A resolver's stator sits in a round pocket at the back of a servo motor. It has to turn by hand for timing and then be locked. Three clamps hold it, 9,000 a year.

Take the machined face beside the pocket as z = 0, looking rearward. The stator's rim is 26.2 mm in radius and stands 1.0 mm above that face. Behind the rim its body is 24.5 mm in radius and continues upward. Each clamp has an M3 socket screw, 29.7 mm from the pocket's axis, in a boss of 3.5 mm radius. The screw's head is 5.5 mm across, and it pulls with about 1 kN. The stator weighs 170 g and rides at up to 5 g. Clamps should need no aligning when they are fitted.

A round clamp has no wrong way round, so nobody has to align it. It is turned from 10 mm stainless 303 bar, parted off and tumbled.

The disc is 2 mm thick. At 5 mm radius it reaches in to 24.7 mm from the pocket's axis, which covers 1.5 mm of the rim and stays 0.2 mm off the body.

Under it is a heel, 6 mm across, which stands on the boss and clears the rim by 0.5 mm. The heel is 0.8 mm high where the rim stands 1.0 mm proud. The clamp therefore always meets the rim first. The screw then tips it by 0.2 mm until the heel's far edge touches.

That edge is 3 mm beyond the screw and 6.5 mm from the rim, so the rim gets 3 / 6.5 = 46% of the pull, or 460 N from each clamp. The stator at 5 g needs about 8 N. The hole is 3.2 mm, which leaves room for the tilt.

The model, in CadQuery:

```python
"""Resolver clamp. It meets the resolver's rim first; the screw then tips it onto the far edge of its heel.

Here z = 0 is the heel's underside and z points into the boss, opposite to the rearward z of the face beside the pocket.
The disc therefore lies at z = -0.8 to -2.8.
"""

import cadquery as cq

CLAMP_D = 10
CLAMP_T = 2
CLAMP_HEEL_D = 6
CLAMP_HEEL = 0.8
CLAMP_HOLE = 3.2

result = (
    cq.Workplane("XZ")
    .moveTo(CLAMP_HOLE / 2, 0)
    .lineTo(CLAMP_HEEL_D / 2, 0)
    .lineTo(CLAMP_HEEL_D / 2, -CLAMP_HEEL + 0.3)
    .tangentArcPoint((0.3, -0.3), relative=True)
    .lineTo(CLAMP_D / 2, -CLAMP_HEEL)
    .lineTo(CLAMP_D / 2, -CLAMP_HEEL - CLAMP_T)
    .lineTo(CLAMP_HOLE / 2, -CLAMP_HEEL - CLAMP_T)
    .close()
    .revolve(360, (0, 0, 0), (0, 1, 0))
)
```
